- Lower housing of a robot gripper; it also ends the jaws' opening travel.
- Datum: wrist axis, x forward; z = 0 is the underside of a 4 mm metal plate inside.
- The lid above has its rim at z 13: tail radius 27, sides widening at 15°, then 60 each side from x 41 to 86, with a nose bowed to x 90.
- Screws, 2.9 x 13, rise through the plate into the lid at (0, ±19) and (80.5, ±42), with their heads at z −2.
- Jaws and racks reach down to z −17.5. Fully open, each jaw's shoulder, flat from x 50 to 52.3, arrives at y ±58 with up to 20 N.
- Jaw ends and fingers, x 54.5 to 75 and z −9.5 downward, move between y ±42 and outside.
- Camera front at x 86, z 7.5: a lens at y 0 and lamps at y ±10, each 5.5 across and standing out to x 87.5.
- A levelling screw, M4, sways at (−19, 0). Its seat, 11 across, slides on the underside and pushes up with about 23 N.
- 150 a year; ethanol wipes.

Openings on three sides make this the most demanding of moulds, and 150 a year will not pay for a steel one. Cast polyurethane in a soft tool, with slides for the nose and both flanks, gives them all; the shell is then painted.

The walls are 2 mm, but only 1.3 mm at the flat on the nose, where a bar 1 mm high closes each lamp's window under the lid. The inner floor lies at z = −18, half a millimetre under the jaws, and the inner side walls at y = ±58 are the jaws' stops.

Two side ways, cut through wall and floor from y = ±40 outward, let the fingers close with 2 mm to spare. Three windows in a flat on the nose serve lens and lamps.

Four 9 mm posts stand up to the metal plate. Deep counterbores leave 2 mm under each screw head, so that 13 mm screws reach the lid. At the tail, a tube with a 6.5 mm bore lets the levelling screw sway. It carries the seat's 23 N straight to the plate and spares the thin floor.

CAD program (build123d, mm):

```python
"""Grip shell."""

import math
from build123d import *

JAW_SHUT = -18
WALL = 2
COLLAR_D = 54
GRIP_HALF = 60
GRIP_LOW = -20
GRIP_SEAM = 13
TAIL = [(-19, 0)]
TAIL_WAY = 6.5
GRIP_POSTS = [(0, -19), (0, 19), (80.5, -42), (80.5, 42)]
JAW_X = 65
JAW_Z = -10
CUT = Mode.SUBTRACT
FACING = {"+Z": Rot(0, 0, 0), "-Z": Rot(180, 0, 0), "+X": Rot(0, 90, 0), "-X": Rot(0, -90, 0), "+Y": Rot(-90, 0, 0), "-Y": Rot(90, 0, 0)}


def polar(r, *angles):
    return [(r * math.cos(math.radians(a)), r * math.sin(math.radians(a))) for a in angles]


def at(points, height, way="+Z"):
    """Places that face one way; points are (x, y), (y, z) or (x, z) across it."""
    return [Pos({"Z": (u, v, height), "X": (height, u, v), "Y": (u, height, v)}[way[1]]) * FACING[way] for u, v in points]


def block(x0, x1, y0, y1, z0, z1, mode=Mode.ADD):
    with Locations(((x0 + x1) / 2, (y0 + y1) / 2, (z0 + z1) / 2)):
        Box(abs(x1 - x0), abs(y1 - y0), abs(z1 - z0), mode=mode)


def posts(points, d, start, end, axis="Z", mode=Mode.ADD):
    with Locations(*at(points, (start + end) / 2, "+" + axis)):
        Cylinder(d / 2, abs(end - start), mode=mode)


def holes(points, d, start, end, axis="Z"):
    posts(points, d, start, end, axis, CUT)


def grip_outline(inset):
    with BuildSketch() as outline:
        with BuildLine():
            tail = polar(COLLAR_D / 2, 105, 180, -105)
            ThreePointArc(*tail)
            for side, start in ((1, tail[0]), (-1, tail[2])):
                Polyline(start, (41, side * (tail[0][1] + (41 - start[0]) * math.tan(math.radians(15)))), (41, side * GRIP_HALF), (86, side * GRIP_HALF))
            ThreePointArc((86, GRIP_HALF), (90, 0), (86, -GRIP_HALF))
        make_face()
        fillet([v for v in outline.vertices() if v.X > 0 and abs(v.Y) < 50], 16)
        fillet([v for v in outline.vertices() if abs(v.Y) > GRIP_HALF - 1], 4)
        if inset:
            offset(amount=-inset)
    return outline.sketch


with BuildPart() as shell:
    extrude(Pos(0, 0, GRIP_LOW) * grip_outline(0), GRIP_SEAM - GRIP_LOW, dir=(0, 0, 1))
    fillet(shell.edges().group_by(Axis.Z)[0], 2.5)
    extrude(Pos(0, 0, GRIP_LOW + WALL) * grip_outline(WALL), 40, dir=(0, 0, 1), mode=CUT)
    posts(GRIP_POSTS, 9, GRIP_LOW + WALL, 0)
    posts(TAIL, TAIL_WAY + 2 * WALL, GRIP_LOW + WALL, 0)
    holes(GRIP_POSTS, 3.4, GRIP_LOW, 0)
    holes(GRIP_POSTS, 6.2, GRIP_LOW, -2)
    holes(TAIL, TAIL_WAY, GRIP_LOW, 0)
    for side in (-1, 1):  # the fingers' ways
        block(JAW_X - 12.8, JAW_X + 10.6, side * (GRIP_HALF + JAW_SHUT - 2), side * GRIP_HALF, GRIP_LOW, JAW_Z + 1.5, CUT)
    with BuildSketch(Plane.YZ.offset(86)), Locations((0, 7)):  # windows of the lens and its two lamps
        RectangleRounded(6.5, 8, 1)
        with GridLocations(20, 1, 2, 1):
            RectangleRounded(6.5, 10, 1)
    extrude(amount=5, mode=CUT)
    block(89.3, 91, -30, 30, -2.5, GRIP_SEAM, CUT)  # the flat round the windows

result = shell.part
```
